- Function: turn a neck spindle from a servo's link, without play, and carry the pin that ends the turn.
- Datum: the spindle's axis.
- The spindle is 19.98 mm across, with a flat at its rear, 8.5 mm from the axis and parallel to the lever.
- The space along the spindle, between a sleeve above and a circlip below, is 6.3 mm.
- The link's ball is held by an M3 screw from below, 24 mm from the axis.
- The stop pin is a hardened 6 mm dowel, 16.5 mm from the axis on the same side. It points up into a fixed plate.
- Fixed posts stand 37 mm from the axis.
- Loads: 83 N from the link; 300 N on the pin when a visitor twists the head.
- 40 a year, assembled from below.

The 6.3 mm space takes a 6 mm plate, so the lever is laser-cut from mild steel, then reamed, tapped and zinc-plated.

Its bore is D-shaped, 20.3 mm across with its flat at 8.65, so it slides on easily and the flat sets its direction. The play this leaves would show as a loose head. An M3 set screw through the rim takes it up by pressing on the spindle's flat, and has 6.3 mm of thread.

The boss is 30 mm across and the arm 16 wide. The pin's hole is reamed to 5.97 for a press fit, with 3.4 mm of steel to the bore and 3 mm to the M3 thread. The arm ends 32 mm from the axis, 5 short of the posts.

The part in CadQuery (millimetres):

```python
"""Turn lever. A set screw on the spindle's flat takes up the play of its hole."""

import cadquery as cq

NECK_BEARING = (20, 32, 7)
SPINDLE_FLAT = 8.5
LEVER = 6
LEVER_PLAY = 0.3
TURN_CRANK = 24
TURN_STOP_R = 16.5
TURN_STOP_PIN = (6, 12)
PIN_PRESS = 0.03

lever = (
    cq.Workplane("XY")
    .circle(15)
    .extrude(LEVER)
    .union(
        cq.Workplane("XY")
        .center(TURN_CRANK / 2, 0)
        .slot2D(TURN_CRANK + 16, 16)
        .extrude(LEVER)
    )
)

spindle_hole = (
    cq.Workplane("XY")
    .circle((NECK_BEARING[0] + LEVER_PLAY) / 2)
    .extrude(LEVER)
    .cut(
        cq.Workplane("XY", origin=(0, SPINDLE_FLAT + LEVER_PLAY / 2, 0))
        .box(20, 5, LEVER, centered=(True, False, False))
    )
)
lever = lever.cut(spindle_hole)

for x, d in ((TURN_STOP_R, TURN_STOP_PIN[0] - PIN_PRESS), (TURN_CRANK, 3)):
    lever = lever.cut(cq.Workplane("XY").center(x, 0).circle(d / 2).extrude(LEVER))

set_screw_hole = (
    cq.Workplane("XZ", origin=(0, SPINDLE_FLAT, LEVER / 2))
    .circle(3 / 2)
    .extrude(-10)
)

result = lever.cut(set_screw_hole)
```
